Each flipper of a stair-climbing robot has a toothed rubber belt running round a flat plate. Between the two end wheels the belt needs support, or a step's edge would push it in. Design the support that stands on the plate's edge; there is one for the upper run and one for the lower.

The plate is 10 mm thick. From its edge to the tips of the belt's teeth is 24 mm. The belt is 56 mm wide. A rib in its middle, 9 mm wide, stands 4 mm beyond the tooth tips and must keep the belt from wandering. About 190 mm of straight edge is free. The edge has M4 threads 48 mm either side of the middle.

A step can press on the belt with 450 N at any point. Grit and sea water get in. We need 80 a year.

The support must spread from a 10 mm edge to nearly the belt's width, with a channel on top and ribs below. Milling that from solid wastes most of the block, and 80 a year do not pay for a mould. Printed from PA12 powder, it needs no tooling and no supports. Nylon also slides well under the belt and does not corrode.

A sole 176 × 50 mm and 4 mm thick carries the tooth tips. A 10 mm spine passes a load on the belt's middle straight into the plate's edge. A load on the sole's edge also tips the guide, and the screws must hold it: 450 N, 20 mm outside the plate's face, pull on the screws, 5 mm inside it, with 1,800 N. Beside one screw nearly all of that hangs on its head, whose 23 mm² alone would press the nylon with up to 80 MPa; printed PA12 bears about 48. So each head has a stainless washer 12 mm wide and 2 mm thick, which brings the pressure down to about 19 MPa. Its seat is 12.5 mm wide and 11 mm deep. The 16 mm wide block under the channel reaches 13 mm down from the top, which leaves 2 mm of nylon under the washer where it overhangs the spine. Seven triangular ribs, 27 mm apart, hold up the sole's overhang. Five, 32 mm apart, would leave the last 22.5 mm at each end with none. There 450 N, 4 mm inside a corner, would bend the sole across a line 28 mm long and 8 mm away with 48 MPa, which is all that PA12 bears, so the corner could break. With seven, only 5.5 mm at each end stand free, and the same load lies 1.5 mm from a rib.

The channel is 10.5 mm wide and 4.5 deep, which gives the belt's rib 0.75 mm each side and 0.5 below. The M4 heads sit 9 mm down, so their tops stay 0.5 mm under the channel's floor and never touch the belt.

The part in CadQuery (millimetres):

```python
"""Belt guide. A sole under the belt, with a channel for its rib, on a ribbed spine."""

import cadquery as cq

CLEAR = {3: 3.4, 4: 4.5, 5: 5.5, 6: 6.6, 8: 9}
FLIPPER_T = 10
FLIPPER_RIB_W, FLIPPER_RIB_H = 9, 4  # stands over the teeth, and runs in the guides and between the tip wheels
GUIDE_H = 24
GUIDE_L = 176
GUIDE_W = 50
GUIDE_SCREWS = (-48, 48)

GUIDE_SUNK = 9
WASHER_SEAT, WASHER_T = 12.5, 2  # a stainless washer, 12 wide, spreads each head's pull on the nylon

sole, top = 4, cq.Plane(origin=(0, GUIDE_H, 0), xDir=(1, 0, 0), normal=(0, 1, 0))

guide = (
    cq.Workplane("XY")
    .box(GUIDE_L, GUIDE_H, FLIPPER_T)
    .translate((0, GUIDE_H / 2, 0))
    .union(cq.Workplane(top).rect(GUIDE_L, GUIDE_W).extrude(-sole).edges("|Y").fillet(6))
    # 2 deeper than the washers' seats
    .union(cq.Workplane(top).rect(GUIDE_L, FLIPPER_RIB_W + 7).extrude(-(GUIDE_SUNK + WASHER_T + 2)))
)

rib = (
    cq.Workplane("YZ")
    .polyline([
        (0, -FLIPPER_T / 2),
        (GUIDE_H - sole, 1 - GUIDE_W / 2),
        (GUIDE_H - sole, GUIDE_W / 2 - 1),
        (0, FLIPPER_T / 2),
    ])
    .close()
    .extrude(1.5, both=True)
)
for k in range(-3, 4):
    guide = guide.union(rib.translate((27 * k, 0, 0)))

guide = guide.cut(cq.Workplane(top).rect(GUIDE_L, FLIPPER_RIB_W + 1.5).extrude(-(FLIPPER_RIB_H + 0.5)))

result = (
    guide.copyWorkplane(cq.Workplane(top))
    .pushPoints([(x, 0) for x in GUIDE_SCREWS])
    .cboreHole(CLEAR[4], WASHER_SEAT, GUIDE_SUNK + WASHER_T)
)
```
